To set a robot's axis to zero, a fitter pushes a 4 mm gauge pin through a block on the fixed side into a 4 mm hole in the turning ring beside it. The block sits on a pad 24 mm wide with two M3 threads 11 mm apart, and the ring's hole lies 43 mm from the line through them, on their centre line. One robot uses it at two joints, on rings of 70 mm and 31.5 mm radius, where the ring's surface is 4 mm and 7.5 mm below the pad and one motor turn moves the ring by 5.1° and 7.2°; the pin only has to identify the right motor turn. It lives in dust and splashes, and 600 are needed a year.

How exact must it be? Half a motor turn is 2.6° on the larger ring and 3.6° on the smaller, or 3.1 and 2.0 mm of travel. The play of M3 screws in 3.4 mm holes lets the pin stand up to 0.4 / 11 × 43 = 1.6 mm to either side. That is below both, but a block that is loosened or changed can go from one side to the other, by 3.1 mm: too much for the smaller ring, and all that the larger one allows. So the screws are tightened only with the axis at its known zero and the pin through both holes. A plastic block is then good enough.

Black acetal doesn't corrode, and the pin slides in it without scoring. The plate is 8 mm thick, which guides a 4 mm pin over twice its diameter before it crosses the gap to the ring.

The outline is 22 × 56 mm, within the pad's width. The two screw holes are near one end and the reamed 4 mm hole near the other, 43 mm away, so the block overhangs the ring without touching it. The outline is laser cut; the holes are drilled and reamed in a jig that keeps their spacing.

The part in CadQuery (millimetres):

```python
"""Zero block."""

import cadquery as cq

ZERO_BLOCK, ZERO_BLOCK_HOLES, ZERO_BLOCK_PIN = (22, 56, 8), ((-5.5, 21), (5.5, 21)), (4, -22)
ZERO_BLOCK_CORNER = 2
ZERO_SCREW_CLEAR = 3.4

result = (
    cq.Workplane("XY")
    .box(*ZERO_BLOCK, centered=(True, True, False))
    .edges("|Z")
    .fillet(ZERO_BLOCK_CORNER)
    .faces(">Z")
    .workplane(origin=(0, 0, ZERO_BLOCK[2]))
    .pushPoints(ZERO_BLOCK_HOLES)
    .hole(ZERO_SCREW_CLEAR)
    .faces(">Z")
    .workplane(origin=(0, ZERO_BLOCK_PIN[1], ZERO_BLOCK[2]))
    .hole(ZERO_BLOCK_PIN[0])
)
```
